Background: a hip motor in a walking exoskeleton drives the thigh along a curved rail. This gear sits on the motor's shaft and runs on teeth in the rail's face.

Requirements, measured along the shaft from the motor's mounting face:

- Shaft: 8 mm diameter, 16 mm long, with a 3 mm cross hole at 5.8 mm.
- Rail teeth: module 1.25, 20° pressure angle, 204 to a full circle. They are 7 mm wide and lie between 10 and 17 mm from the face. Their tips are 9.4 mm from the shaft's axis.
- Reduction to the thigh: 12:1.
- The gear goes in on its motor, through a 25 mm bore that ends 18.6 mm from the face. The motor's pilot fills the first 2 mm of it.
- Peak torque at the thigh is 54 N m, in both directions; the teeth are greased.
- 40 a year.

A 12:1 reduction against 204 teeth gives 17 teeth. At module 1.25 the tip diameter is 23.75 mm, which passes the 25 mm bore.

The gear sees 54 / 12 = 4.5 N m, or 423 N at its 10.6 mm pitch radius. On the rail's 7 mm width the root stress is about 423 / (7 × 1.25 × 0.3) = 160 MPa, which is modest. The flanks roll constantly, so I choose 16MnCr5, turned, hobbed and case-hardened.

The teeth run from 9 to 18 mm, which overlaps the rail by 1 mm at each side. Behind them a plain 16 mm hub holds a 3 mm cross pin in line with the shaft's hole. The pin shears in two places, at 4.5 / 0.008 = 560 N each, or 80 MPa. The bore has a lead-in at the motor end.

The model, in CadQuery:

```python
"""Hip pinion."""

from math import acos, cos, pi, radians, sin, tan
import cadquery as cq

LEAD_IN = 0.4
PRESSURE = radians(20)
HIP_MODULE = 1.25
HIP_TEETH = 17
HIP_PINION_Z, PINION_HUB = (-18, -9, -2.5), 16  # tip, end of the teeth, end of the hub, from the motor's face
HIP_MOTOR = dict(shaft=(8, 16), pin=(3, -5.8))


def involute(angle):
    return tan(angle) - angle


def tooth_gap(module, teeth, shift, backlash, dedendum):
    """One flank of an involute gap, from root to past the tip: x from the gap's middle, y from the pitch circle."""
    pitch = module * teeth / 2
    base, root, top = pitch * cos(PRESSURE), pitch - module * (dedendum - shift), pitch + module * (1.1 + shift)
    half = (pi * module / 2 - 2 * shift * module * tan(PRESSURE) + backlash) / 2 / pitch - involute(PRESSURE)
    start = max(base, root)
    radii = [root] * (root < base) + [start + (top - start) * k for k in (0, 0.12, 0.35, 0.65, 1)]
    angles = [half + involute(acos(min(base / r, 1))) for r in radii]
    return [(r * sin(a), r * cos(a) - pitch) for r, a in zip(radii, angles)]


def hip_pinion_profile():
    bore, top, hub, (tip, shoulder, end) = HIP_MOTOR["shaft"][0] / 2, HIP_MODULE * (HIP_TEETH / 2 + 1), PINION_HUB / 2, HIP_PINION_Z
    return [(bore, tip), (top, tip), (top, shoulder), (hub, shoulder), (hub, end), (bore + LEAD_IN, end), (bore, end - LEAD_IN)]


pin, pin_z = HIP_MOTOR["pin"]
tip, shoulder, end = HIP_PINION_Z

# the root is below the base circle, so each flank starts with a straight piece
flank = tooth_gap(HIP_MODULE, HIP_TEETH, 0, 0, 1.25)
opposite = [(-x, y) for x, y in reversed(flank)]
gap = (
    cq.Workplane("XY", origin=(0, HIP_MODULE * HIP_TEETH / 2, tip))
    .moveTo(*flank[0])
    .lineTo(*flank[1])
    .spline(flank[2:], includeCurrent=True)
    .lineTo(0, flank[-1][1] + 1)
    .lineTo(*opposite[0])
    .spline(opposite[1:-1], includeCurrent=True)
    .lineTo(*opposite[-1])
    .close()
    .extrude(shoulder - tip)
)

pinion = cq.Workplane("XZ").polyline(hip_pinion_profile()).close().revolve(360, (0, 0, 0), (0, 1, 0))
for k in range(HIP_TEETH):
    pinion = pinion.cut(gap.rotate((0, 0, 0), (0, 0, 1), (k + 0.5) * 360 / HIP_TEETH))

pin_hole = cq.Workplane("YZ", origin=(0, 0, pin_z)).circle(pin / 2).extrude(PINION_HUB, both=True)

result = pinion.cut(pin_hole)
```
